- Closes the underside of a micro servo, keeps motor and board from dropping out, and holds the lead.
- Datum: centre of the underside, z up, mm. Meets the middle case, 22.6 x 12.1, at z = 5.3.
- Motor end at x = -6.2, z = 2.5: Ø10, 8 across flats (facing ±x), with a Ø4 x 0.3 boss and solder tabs at y = ±3.3 reaching down to z = 1.4.
- Board underside at z = 5.3, x = -0.75 to 10.05, 9.6 wide; parts and wires hang below, clear of its long edges.
- Two Ø1.2 x 1.2 pegs come down at (-1.8, ±4.65).
- Flat lead, three 1.3 cores side by side, leaves at the +x end on y = 0, directly under the joint.
- Four Ø1 screws at (±10, ±4.75), heads Ø2 x 0.6, must not stand below z = 0.
- Must pass a 23.2 x 12.5 opening. Used dry. 500,000 a year.

The cover is a shallow tray, so one straight-pull ABS moulding does it, with 1.1 mm walls and a 1.2 mm floor.

The motor must not slide out, but its tabs and boss need room. Bosses at the corners and one short rib stop 0.1 mm below its end and leave the middle free. Four ledges on the side walls rise to the joint and back the board only at its long edges, clear of the parts.

The lead's slot is open at the joint, so it needs no side slide and the lead is simply laid in. It is 1.1 mm high for 1.3 mm cores, which squeezes them by 15% when the case is closed.

The screw heads sit in open corner notches 0.7 mm deep, 0.1 mm inside the underside. The peg sockets are cored 4 mm deep, far past the pegs, so that their bosses are not solid lumps.

The part in FreeCAD (millimetres):

```python
"""Bottom cover. Tray that backs up motor and board; z = 0 is its underside."""

import math

import FreeCAD as App
import Part
from FreeCAD import Vector

CASE_L, CASE_W, CASE_R, DRAFT = 22.6, 12.1, 0.5, 0.5
WALL, FLOOR = 1.1, 1.2
INNER_R = 0.3
PIN_SLOPE = math.tan(math.radians(0.6))
SEAM_Z = 5.3
DECK_Z = 15.6
BASE_EDGE_R = 0.2
END_PLAY = 0.1
SEAT_PLAY = 0.1
SCREW_SEAT_Z = 0.7
NOTCH_R = 1.1
SCREW_IN = 1.3
SCREW_X, SCREW_Y = CASE_L / 2 - SCREW_IN, CASE_W / 2 - SCREW_IN
SCREW_CLEAR = 1.1
BOSS_R = 1.6
CORNERS = [(sx * SCREW_X, sy * SCREW_Y) for sx in (1, -1) for sy in (1, -1)]
PEG_X = -1.8
PEG_Y = 4.65
PEG_D = 1.2
PEG_PLAY = 0.06
PEG_SOCKET = 4.0
PEGS = [(PEG_X, side * PEG_Y) for side in (1, -1)]
MESH_1 = (0.2, 8, 48, 1.3, 0.65)
MESH_4 = (0.4, 7, 23, 1.28, 0.58)
OUTPUT_X = 5.4
PIN_X = OUTPUT_X - MESH_4[0] * (MESH_4[1] + MESH_4[2]) / 2
MOTOR_X = PIN_X - MESH_1[0] * (MESH_1[1] + MESH_1[2]) / 2
BORE_LEAD = 0.15
MOTOR_D = 10.0
MOTOR_FLATS = 8.0
MOTOR_L = 12.0
MOTOR_BOSS_D = 4.0
MOTOR_PLAY = 0.12
MOTOR_Z = DECK_Z - WALL - MOTOR_L
LEDGE_XS, LEDGE_Y, LEDGE_W = (2.0, 6.8), 4.25, 1.2
CORE_D = 1.3
SLOT_H = 1.1  # the slot squeezes the lead by 15%
LEAD_Z = SEAM_Z - SLOT_H / 2
TAPER = math.tan(math.radians(DRAFT))
SIDES = [Vector(1, 0, 0), Vector(0, 1, 0), Vector(-1, 0, 0), Vector(0, -1, 0)]


def unit(v):
    return v * (1 / v.Length)


def closed_wire(chains):
    """Chains of arcs (end, middle, end, middle, end...), joined by straight lines."""
    edges = []
    for i, chain in enumerate(chains):
        edges.append(Part.LineSegment(chains[i - 1][-1], chain[0]).toShape())
        for k in range(0, len(chain) - 1, 2):
            edges.append(Part.Arc(chain[k], chain[k + 1], chain[k + 2]).toShape())
    return Part.Wire(edges)


def rounded_rectangle(centre, length, width, radius):
    chains = []
    for i in range(4):
        a, b = SIDES[i], SIDES[(i + 1) % 4]
        d = a + b
        c = centre + Vector(d.x * (length / 2 - radius), d.y * (width / 2 - radius), 0)
        chains.append([c + a * radius, c + unit(d) * radius, c + b * radius])
    return closed_wire(chains)


def case_outline(z):
    inset = (SEAM_Z - z) * TAPER
    return rounded_rectangle(Vector(0, 0, z), CASE_L - 2 * inset, CASE_W - 2 * inset, CASE_R - inset)


def corner_centre(boss, side, way):
    """Centre of the rounding between a boss and the wall on the given side."""
    reach = (CASE_L if abs(side.x) > 0.5 else CASE_W) / 2 - WALL - CASE_R
    gap = reach - boss.dot(side)
    along = Vector(-side.y, side.x, 0)
    return boss + side * gap + along * (way * math.sqrt((BOSS_R + CASE_R) ** 2 - gap ** 2))


def room_outline(z):
    """The room inside the walls, around the bosses for screws and pegs."""
    inset = (SEAM_Z - z) * TAPER
    corner_r, boss_r = CASE_R - inset, BOSS_R + inset
    east, north, west, south = SIDES
    chains = []
    for (x, y), side_1, side_2 in [
        (CORNERS[0], east, north),
        (PEGS[0], north, north),
        (CORNERS[2], north, west),
        (CORNERS[3], west, south),
        (PEGS[1], south, south),
        (CORNERS[1], south, east),
    ]:
        boss = Vector(x, y, z)
        c1 = corner_centre(boss, side_1, -1)
        c2 = corner_centre(boss, side_2, 1)
        d1, d2 = unit(c1 - boss), unit(c2 - boss)
        chains.append([
            c1 + side_1 * corner_r,
            c1 + unit(side_1 - d1) * corner_r,
            boss + d1 * boss_r,
            boss + unit(d1 + d2) * boss_r,
            boss + d2 * boss_r,
            c2 + unit(side_2 - d2) * corner_r,
            c2 + side_2 * corner_r,
        ])
    return closed_wire(chains)


def motor_body(x, z, height, play=0.0):
    radius, flats = (MOTOR_D + play) / 2, MOTOR_FLATS + play
    body = Part.makeCylinder(radius, height, Vector(x, 0, z))
    return body.common(Part.makeBox(flats, 2 * MOTOR_D, height, Vector(x - flats / 2, -MOTOR_D, z)))


def rectangle(x, y, z, length, width):
    a, b = length / 2, width / 2
    return Part.makePolygon([
        Vector(x - a, y - b, z), Vector(x + a, y - b, z),
        Vector(x + a, y + b, z), Vector(x - a, y + b, z), Vector(x - a, y - b, z),
    ])


def ledges():
    """Four ribs on the side walls, whose tops back the board's long edges from below."""
    length = CASE_W / 2 - WALL / 2 - LEDGE_Y
    inset = (SEAM_Z - FLOOR) * TAPER
    ribs = []
    for x in LEDGE_XS:
        for side in (1, -1):
            y = side * (LEDGE_Y + length / 2)
            foot = rectangle(x, y, FLOOR, LEDGE_W, length)
            top = rectangle(x, y, SEAM_Z, LEDGE_W - 2 * inset, length - 2 * inset)
            ribs.append(Part.makeLoft([foot, top], True, True))
    return ribs


def lead_slot():
    """The slot that pinches the lead, drawn just inside the end wall."""
    x = CASE_L / 2 - 2 * WALL
    top = (3 * CORE_D + 2 * SEAT_PLAY) / 2
    bottom = top - SLOT_H / math.tan(math.radians(87))
    z1, z2 = LEAD_Z - SLOT_H / 2, LEAD_Z + SLOT_H / 2
    outline = Part.makePolygon([
        Vector(x, -bottom, z1), Vector(x, bottom, z1),
        Vector(x, top, z2), Vector(x, -top, z2), Vector(x, -bottom, z1),
    ])
    return Part.Face(outline).extrude(Vector(3 * WALL, 0, 0))


def edges_at(shape, z):
    return [e for e in shape.Edges if abs(e.CenterOfMass.z - z) < 1e-3]


cover = Part.makeLoft([case_outline(SEAM_Z), case_outline(0)], True, True)
cover = cover.cut(Part.makeLoft([room_outline(SEAM_Z), room_outline(FLOOR)], True, True))
cover = cover.makeFillet(INNER_R, edges_at(cover, FLOOR))
cover = cover.makeFillet(BASE_EDGE_R, edges_at(cover, 0))
cover = cover.cut(lead_slot())

# Two corner bosses and a rib keep the motor from sliding out, and four ledges the board
shelf = MOTOR_Z - END_PLAY
cover = cover.cut(motor_body(MOTOR_X, shelf, SEAM_Z - shelf, MOTOR_PLAY))
rib_x = MOTOR_X + MOTOR_FLATS / 2 - WALL
rib = Part.makeBox(WALL, MOTOR_BOSS_D, shelf - FLOOR, Vector(rib_x - WALL / 2, -MOTOR_BOSS_D / 2, FLOOR))
cover = cover.multiFuse([rib] + ledges()).removeSplitter()

# Screw holes, and the open notches for the heads
for x, y in CORNERS:
    cover = cover.cut(
        Part.makeCone(SCREW_CLEAR / 2, SCREW_CLEAR / 2 + SEAM_Z * PIN_SLOPE, SEAM_Z, Vector(x, y, 0))
    )
    centre = Vector(x + math.copysign(NOTCH_R, x), y + math.copysign(NOTCH_R, y), 0)
    notch = Part.Face(rounded_rectangle(centre, 4 * NOTCH_R, 4 * NOTCH_R, NOTCH_R))
    cover = cover.cut(notch.extrude(Vector(0, 0, SCREW_SEAT_Z)))

# Sockets for the two pegs, cored deep into their bosses
socket_r = (PEG_D + PEG_PLAY) / 2
lead_h = BORE_LEAD / math.tan(math.radians(60 / 2))
for x, y in PEGS:
    cover = cover.cut(Part.makeCylinder(socket_r, PEG_SOCKET, Vector(x, y, SEAM_Z - PEG_SOCKET)))
    cover = cover.cut(Part.makeCone(socket_r, socket_r + BORE_LEAD, lead_h, Vector(x, y, SEAM_Z - lead_h)))

result = cover.removeSplitter()
Part.show(result)
```
